- What it does: closes the long opening in a robot's upper arm, over output screws and wiring. It comes off for service, with a blade and no other tool.
- Datum: the rim's plane is z = 0, z outward. x = y = 0 is the shoulder axis, and y runs along the arm.
- Rim of the cast link: two half circles of 45.7 mm radius about y = 0 and y = 108, joined by straight sides.
- Inside the rim: four ledges 10 mm wide, faces at x = ±40, y = 8 and 100. Their undersides lie at z = −3 and are undercut by 1.2 mm.
- Eight locating lands, 4 mm wide: x = ±40.7 at y = 26 and 82; x = ±13.9 at y = −38.2 and 146.2.
- Under it: a metal frame up to z = 22, within x = ±31.5.
- Loads: knocks and hands; none from the arm. People work beside it, so no hard edges. Indoors.
- 800 a year.

A light shell with its catches built in, 800 times a year, suits injection moulding. PC-ABS takes knocks and lets the tabs flex.

The cover follows the rim and stands 34 mm high with a 2 mm wall, which leaves 10 mm over the middle of the metal frame and 2.8 mm at its upper edges, where the roof curves down. A 33 mm radius round the top leaves no hard edge. The sides have 1° of draft.

Four tabs, 8 mm wide, catch under the ledges with 0.8 mm barbs. They grow from the curved roof about 14 mm above the rim, not from the rim itself, so they bend over some 17 mm and strain about 0.9 %. Their 30° ramps let go when the cover is prised, and pull it down by 0.14 mm: they start 0.2 mm above the ledges' undersides, and lose 0.06 mm because the tabs stand 0.1 mm off the ledges' faces. A start at 0.1 mm would leave a pull of only 0.04 mm. Moulding and milling vary by more than that, so a cover could rattle. With 0.14 mm it sits tight even if the two parts together are out by 0.1 mm in height and 0.06 mm sideways at a tab, which costs 0.1 + 0.06 × tan 30° = 0.13 mm. In place, each tab stays bent by 0.2 / tan 30° − 0.1 = 0.25 mm, a strain of about 0.3 %, and 0.55 mm of its barb lies under the ledge. Each barb is an undercut that needs a moving insert in the mould.

Eight thin ribs stand 0.2 mm off the lands and take side blows, which spares the tabs. Two notches in one long side let a blade in at the tabs.

CAD program (CadQuery, mm):

```python
"""Arm cover. Here the rim lies at z = 87 and the arm runs toward -y: x and y have the opposite signs to the brief's."""

import math
import cadquery as cq

J2_FACE = 70
FLOOR = 6
DRAFT = 1
COVER_WALL = 2
ARM_LENGTH, ARM_R, ARM_RIM, ARM_TOP = 108, 46, 87, 121
TAB_W, TAB_T, TAB_NOSE, BARB, TAB_PULL = 8, 1.3, 3.5, 0.8, 0.2  # snap tabs, whose ramps start 0.2 above the ledges' undersides and draw each cover onto its rim by 0.14
LEDGE = 3
RIB_W, RIB_T, RIB_LEAD, RIB_PLAY = 2.6, 1.1, 1.4, 0.2  # ribs lead each cover into its casting and take side blows
PRY_W, PRY_H = 6, 1.2  # a blade reaches the tabs of one side through notches in the rim


def taper(height, angle=DRAFT):
    return height * math.tan(math.radians(angle))


def on_wall(radius, angle, y=0):
    way = math.radians(angle)
    return radius * math.cos(way), radius * math.sin(way) + y, angle


# On the +x side, clips are the catches' faces and ribs the places where the casting's lands locate the cover (x, y, way out)
CLIPS = [(40, -8, 0), (40, -100, 0)]
RIBS = [on_wall(40.7, 70), on_wall(40.7, 0, -26), on_wall(40.7, 0, -82), on_wall(40.7, -70, -108)]


def catch():
    """From the barb's crest up to the rim: a ramp of 30 degrees lets go when the cover is prised off."""
    root = TAB_PULL - LEDGE
    return [(BARB, root - taper(BARB + 0.1, 30)), (-0.1, root), (-0.1, 0)]


def snap_tab():
    back, length, top = -0.1 - TAB_T, LEDGE + TAB_NOSE, 40
    tip, root = TAB_W / 2 - taper(length, 0.7), TAB_W / 2 + taper(top, 0.7)
    front = (
        cq.Workplane("YZ")
        .polyline([(-tip, -length), (tip, -length), (root, top), (-root, top)])
        .close()
        .extrude(TAB_W, both=True)
    )
    return (
        cq.Workplane("XZ")
        .polyline([
            (back + taper(length), -length), (-0.4, -length), (BARB, catch()[0][1] - 0.4), *catch(), (BARB, 0),
            (BARB + taper(top, 0.6), top), (back - taper(top, 0.6), top), (back, 0),
        ])
        .close()
        .extrude(TAB_W, both=True)
        .intersect(front)
    )


def guide_rib():
    length, top, face = LEDGE + TAB_NOSE, 40, -RIB_PLAY
    root = RIB_T / 2 + taper(top + length, 0.6)
    front = (
        cq.Workplane("YZ")
        .polyline([(-RIB_T / 2, -length), (RIB_T / 2, -length), (root, top), (-root, top)])
        .close()
        .extrude(20, both=True)
    )
    return (
        cq.Workplane("XZ")
        .polyline([
            (face - RIB_W, -length), (face - RIB_LEAD, -length), (face - taper(length - RIB_W, 0.6), RIB_W - length),
            (face, 0), (10, 0), (10, top), (face - RIB_W - taper(top + length), top),
        ])
        .close()
        .extrude(RIB_W, both=True)
        .intersect(front)
    )


def skin(inset):
    floor = J2_FACE + FLOOR * bool(inset)
    radius = ARM_R - inset - taper(floor - J2_FACE)
    return (
        cq.Workplane("XY", origin=(0, -ARM_LENGTH / 2, floor))
        .slot2D(ARM_LENGTH + 2 * radius, 2 * radius, 90)
        .extrude(ARM_TOP - inset - floor, taper=DRAFT)
        .faces(">Z")
        .edges()
        .fillet(ARM_TOP - ARM_RIM - 1 - inset)
    )


above_rim = cq.Workplane("XY", origin=(0, 0, ARM_RIM)).box(400, 400, 80, centered=(True, True, False))
shell = skin(0).intersect(above_rim).cut(skin(COVER_WALL))

for x, y, _ in CLIPS:
    low, high = PRY_W / 2, PRY_W / 2 - taper(2 * PRY_H, 10)
    notch = (
        cq.Workplane("YZ", origin=(x, y, ARM_RIM))
        .polyline([(-low, -PRY_H), (low, -PRY_H), (high, PRY_H), (-high, PRY_H)])
        .close()
        .extrude(10)
    )
    shell = shell.cut(notch)

mid_wall = skin(COVER_WALL / 2)
for shape, places in ((snap_tab(), CLIPS), (guide_rib(), RIBS)):
    for x, y, angle in places:
        placed = (
            shape.rotate((0, 0, 0), (0, 0, 1), angle)
            .translate((x, y, ARM_RIM))
            .intersect(mid_wall)
        )
        shell = shell.union(placed).union(placed.mirror("YZ"))

result = shell
```
